A small off-road vehicle has a frame with a lower and an upper rail on each side. This upright joins them near the nose and also holds the radiator.

- Datum: the lower rail's top face, on the post's axis. The upper rail's underside is 500 mm above it. Both rails are 30 mm wide steel box tubes.
- A third 30 mm square rail butts against the post's rear face, centred 155 mm up.
- The radiator hangs on two M6 bolts that run fore and aft through the post's middle, 195 and 465 mm up. Each bolt has a steel sleeve, 10 mm outside and 30 mm long, which takes its clamping force.
- Worst loads: 1.6 kN sideways from the third rail, and 2.1 kN of pull lengthwise.
- Outdoors, in mud and rain.
- 80 a year.

The sideways load governs. Taken as a beam on two supports, the post sees 1,600 × 155 × 345 / 500 = 171 N m. A 30 × 30 × 2 mm box tube has a section modulus of about 1,830 mm³, which gives 94 MPa. S355 leaves ample room, and the 2.1 kN pull adds only 10 MPa.

The 30 mm size also matches the rails, so the sides lie flush and weld easily. Both ends are square, so the post is simply sawn to 500 mm.

The two sleeve holes are 10.2 mm, drilled in a jig through the front and rear walls. They lie on the middle line of those walls, where sideways bending causes almost no stress, so they cost little strength. The sleeves are as long as the tube is deep and end flush with it.

The model, in CadQuery:

```python
"""Front post. x points up from the lower rail's top face, and z to the rear; LOW_Z, TOP_Z and RADIATOR_BOLT_Z are heights above the ground."""

import cadquery as cq

SLEEVE_HOLE = {6: 10.2, 8: 14.2}
TUBE = 30
TUBE_WALL = 2
HALF = TUBE / 2
LOW_Z = 215
TOP_Z = 745
RADIATOR_BOLT_Z = (425, 695)

FLOOR_Z = LOW_Z + HALF
POST_LONG = TOP_Z - LOW_Z - TUBE

bore = (
    cq.Workplane("YZ")
    .rect(TUBE - 2 * TUBE_WALL, TUBE - 2 * TUBE_WALL)
    .extrude(POST_LONG)
    .edges("|X")
    .fillet(TUBE_WALL)
)

bolt_holes = (
    cq.Workplane("XY", origin=(0, 0, -HALF))
    .pushPoints([(z - FLOOR_Z, 0) for z in RADIATOR_BOLT_Z])
    .circle(SLEEVE_HOLE[6] / 2)
    .extrude(TUBE)
)

result = (
    cq.Workplane("YZ")
    .rect(TUBE, TUBE)
    .extrude(POST_LONG)
    .edges("|X")
    .fillet(2 * TUBE_WALL)
    .cut(bore)
    .cut(bolt_holes)
)
```
